Fingers and loose cables must be kept from a shaft that turns at 600 rpm between a bevel gearbox and a jack. The shaft lies 55 mm above a steel bed plate and carries couplings 55 mm in diameter. Along it, from the gearbox's centre, the couplings lie from 57 to 135 mm and from 207 to 285 mm; the gearbox body ends at 41 mm and its foot, 15 mm high, at 60 mm; a plate 15 mm high under the jack begins at 258 mm, the jack's foot, up to 30 mm high, at 286 mm, and its body at 308 mm. On the inner side the plate and the jack's foot end 33 mm from the shaft's axis, the plate with its corner cut off by 25 mm, and the jack's body ends 25 mm from it. There a cable opening in the bed, with a rubber edge 2 mm high, from 135 to 265 mm, comes within 30 mm of the shaft's axis. The guard has to come off for service, with the deck up: a rib of the lift frame then hangs 239 mm above the bed, and only 109 mm with the deck down. 200 a year are wanted.

A hood of 2 mm aluminium with one foot takes three bends. The inner side can't have a foot, because the cable opening lies there. That wall stops 4 mm above the bed, 2 mm over the opening's rubber edge, and the cables there are at least 5 mm thick. If it stopped 18 mm above the bed, a finger or a loose cable would get under it.

The hood is 69 mm wide and its top lies 96 mm above the bed. Inside, the couplings keep 4.5 mm on the inner side, 5.5 mm on the outer side and 11.5 mm above. Measured from the gearbox's centre, the top and the outer wall run from 45 to 304 mm, 4 mm short of both bodies. The inner wall runs on to 320 mm, 7 mm beside the jack's body.

The outer wall runs down to an 18 mm foot with two holes for M5 screws, at 94 and 240 mm, open to a driver from above. It stands on the bed from 64 to 254 mm, and the inner wall reaches down to 4 mm above it from 64 to 278 mm. Elsewhere the walls end 19 mm above the bed up to 284 mm, to clear the gearbox's foot and the jack's plate, and 34 mm above it from there on, to clear the jack's foot.

A plainer hood, with 18 mm gaps under its walls, would let a finger meet a coupling after 22 mm, where ISO 13857 asks for 120 mm. If it ended 2 mm short of the jack's foot, 24 mm would stay open there, and a coupling would stick out by 1 mm. Here all gaps but one are under 6 mm, and the couplings lie at least 10.7 mm behind them, where the standard asks for 10 mm. The gap beside the jack's body is 7 mm; it asks for 20 mm there, and the nearest turning part lies 24 mm behind.

The two ends differ, so 100 hoods a year are right-hand and 100 left-hand. One blank serves both, bent one way or the other. The model below is the right-hand one.

To pass over the couplings the hood is lifted by 83 mm, and its top then comes to 179 mm, under the rib's 239 mm. The assembly planner is asked to have the jack up when the hood is first fitted, too: with the jack down, the mount on its head hangs 148 mm above the bed, over the last 12 mm of the hood's top.

The part in FreeCAD (millimetres):

```python
"""Side guard. A hood over a side shaft; its inner wall parts the couplings from the cables that come up through the bed.

The origin lies on the bed, under the shaft's axis and midway between the screws, 167 mm from the gearbox's centre. The shaft runs along y, with the jack at +y, and the foot points to +x.
This is the right-hand hood; the left-hand one is its mirror image, with the jack at -y."""

import FreeCAD as App
import Part
from FreeCAD import Vector

SHAFT_H = 55
BOX_HALF, GUARD_T, GUARD_FOOT = 41, 2, 18  # half the gearbox's body, the sheet and the foot's width
SIDE_GUARD_X = (-34, 35)  # outer faces; the inner wall lies 1 mm nearer the shaft, which leaves 7 mm beside the jack's body
SIDE_GUARD_LOW, PLATE_CUT, JACK_CUT = 4, 19, 34  # the walls' lower edges: beside the cable opening, over the gearbox's foot and the jack's plate, and over the jack's foot
# Along the shaft, from the gearbox's centre
ORIGIN_Y, SCREWS_Y = 167, (94, 240)
TOP_Y, INNER_END_Y = (45, 304), 320  # the top and the outer wall, and the inner wall's end beside the jack's body
FOOT_Y, INNER_LOW_Y, JACK_CUT_Y = (64, 254), 278, 284  # the foot, the end of the inner wall's low part, and the step at the jack's foot
ROOM = 400  # cuts run out beyond the hood
FREE = {3: 3.4, 4: 4.5, 5: 5.5, 6: 6.6, 8: 9, 10: 11, 12: 13.5, 16: 17.5}  # clearance holes


def both(half):
    return (-half, half)


def grid(us, vs):
    return [(u, v) for u in us for v in vs]


def along(a, b):
    """A span along the shaft, given from the gearbox's centre."""
    return (a - ORIGIN_Y, b - ORIGIN_Y)


def block(x, y, z):
    return Part.makeBox(x[1] - x[0], y[1] - y[0], z[1] - z[0], Vector(x[0], y[0], z[0]))


def rod(d, span, point):
    """A cylinder along z."""
    return Part.makeCylinder(d / 2, span[1] - span[0], Vector(point[0], point[1], span[0]))


def edges_at(shape, points, y):
    """The edges whose centres lie at y and at the given points in x and z."""
    centres = [Vector(px, y, pz) for px, pz in points]
    return [e for e in shape.Edges if any(e.CenterOfMass.distanceToPoint(c) < 1e-3 for c in centres)]


SIDE_GUARD_HOLES = grid([SIDE_GUARD_X[1] + GUARD_FOOT / 2 + 1], along(*SCREWS_Y))

high = SHAFT_H + BOX_HALF - GUARD_T
top = high + GUARD_T
inner, outer = SIDE_GUARD_X[0] + GUARD_T, SIDE_GUARD_X[1] - GUARD_T
foot_end = SIDE_GUARD_X[1] + GUARD_FOOT
start, end = along(TOP_Y[0], INNER_END_Y)

# The section of the sheet, with sharp corners
section = [
    (inner, SIDE_GUARD_LOW),
    (inner, high),
    (outer, high),
    (outer, 0),
    (foot_end, 0),
    (foot_end, GUARD_T),
    (SIDE_GUARD_X[1], GUARD_T),
    (SIDE_GUARD_X[1], top),
    (SIDE_GUARD_X[0], top),
    (SIDE_GUARD_X[0], SIDE_GUARD_LOW),
]
points = [Vector(px, start, pz) for px, pz in section]
hood = Part.Face(Part.makePolygon(points + points[:1])).extrude(Vector(0, end - start, 0))

# The bends, inside and outside
middle = (start + end) / 2
inside = [(inner, high), (outer, high), (SIDE_GUARD_X[1], GUARD_T)]
outside = [(SIDE_GUARD_X[0], top), (SIDE_GUARD_X[1], top), (outer, 0)]
hood = hood.makeFillet(GUARD_T, edges_at(hood, inside, middle))
hood = hood.makeFillet(2 * GUARD_T, edges_at(hood, outside, middle))

cuts = [
    block(both(ROOM), along(0, FOOT_Y[0]), (0, PLATE_CUT)),  # over the gearbox's foot
    block((0, ROOM), along(FOOT_Y[1], ROOM), (0, PLATE_CUT)),  # over the jack's plate
    block((-ROOM, 0), along(INNER_LOW_Y, ROOM), (0, PLATE_CUT)),  # clear of the plate's cut corner
    block(both(ROOM), along(JACK_CUT_Y, ROOM), (0, JACK_CUT)),  # over the jack's foot
    # Beside the jack's body only the inner wall runs on, from below its bend
    block(both(ROOM), along(TOP_Y[1], ROOM), (high - 2 * GUARD_T, ROOM)),
    block((0, ROOM), along(TOP_Y[1], ROOM), (0, ROOM)),
]
cuts += [rod(FREE[5], (0, GUARD_T), point) for point in SIDE_GUARD_HOLES]
for tool in cuts:
    hood = hood.cut(tool)

result = hood.removeSplitter()
Part.show(result)
```
